The hollow leg of an electric outboard needs a watertight top through which its cables leave.

- Leg: aluminium tube, 50 mm outside and 40 mm inside. The cap is bonded in and stays there.
- A steering arm bored 50 mm and bushes bored 50.5 mm must still come off upward, over the cap.
- A 10.2 mm hole goes through the leg's wall, its centre 15 mm below the top. A set screw ends in it, flush with the inside. The cap must keep water from getting in that way.
- Cable gland: M40 x 1.5, with 10 mm of thread.
- The cables form a bundle 29 mm across.
- Spray and salt; the gland is undone for service.
- 12 needed a year.

Since the arm and bushes must pass, no part of the cap may be wider than the leg. I make the head 49.5 mm across and 24 mm high. An M40 thread inside it leaves 4.75 mm of wall.

Below the head a plug of 39.5 mm goes 32 mm down the leg, with 0.25 mm all round for adhesive. The set screw's hole ends 20 mm below the top, so the bond seals above it and for nearly 12 mm below. The plug's wall closes the hole from inside.

The bore is 31 mm, just enough for the cables, and widens under the thread. The thread is 14 mm long, so the gland's 10 mm seats before it runs out.

All of it is round, so it is turned from 6061 bar. Hard anodising protects the thread from salt and from repeated opening.

CAD program (FreeCAD, mm):

```python
"""Leg cap. Its plug is bonded in the leg, above and below the set screw's hole; tiller and bushes slide off over its head."""

import FreeCAD as App
import Part
from FreeCAD import Vector

LEG_D = 50
LEG_WALL = 5
LEG_GLAND = 40

CAP_SKIRT, CAP_TOP, CAP_R, CAP_PLUG_R = 32, 24, LEG_D / 2 - 0.25, LEG_D / 2 - LEG_WALL - 0.25
CAP_BORE, CAP_CORE, CAP_THREAD_L, CAP_CORE_L = 31, LEG_GLAND - 1.5, 14, 18
LEG_CAP_OUTSIDE = [(CAP_PLUG_R - 0.8, -CAP_SKIRT), (CAP_PLUG_R, 0.8 - CAP_SKIRT), (CAP_PLUG_R, 0), (CAP_R, 0), (CAP_R, CAP_TOP - 1), (CAP_R - 1, CAP_TOP)]
LEG_CAP_INSIDE = [(CAP_BORE / 2, -CAP_SKIRT), (CAP_BORE / 2, CAP_TOP - CAP_CORE_L), (CAP_CORE / 2, CAP_TOP - CAP_CORE_L), (CAP_CORE / 2, CAP_TOP - CAP_THREAD_L),
                  (LEG_GLAND / 2, CAP_TOP - CAP_THREAD_L), (LEG_GLAND / 2, CAP_TOP)]
corners = LEG_CAP_OUTSIDE + LEG_CAP_INSIDE[::-1]

profile = Part.Face(Part.makePolygon([Vector(x, 0, z) for x, z in corners + corners[:1]]))

result = profile.revolve(Vector(0, 0, 0), Vector(0, 0, 1), 360)
Part.show(result)
```
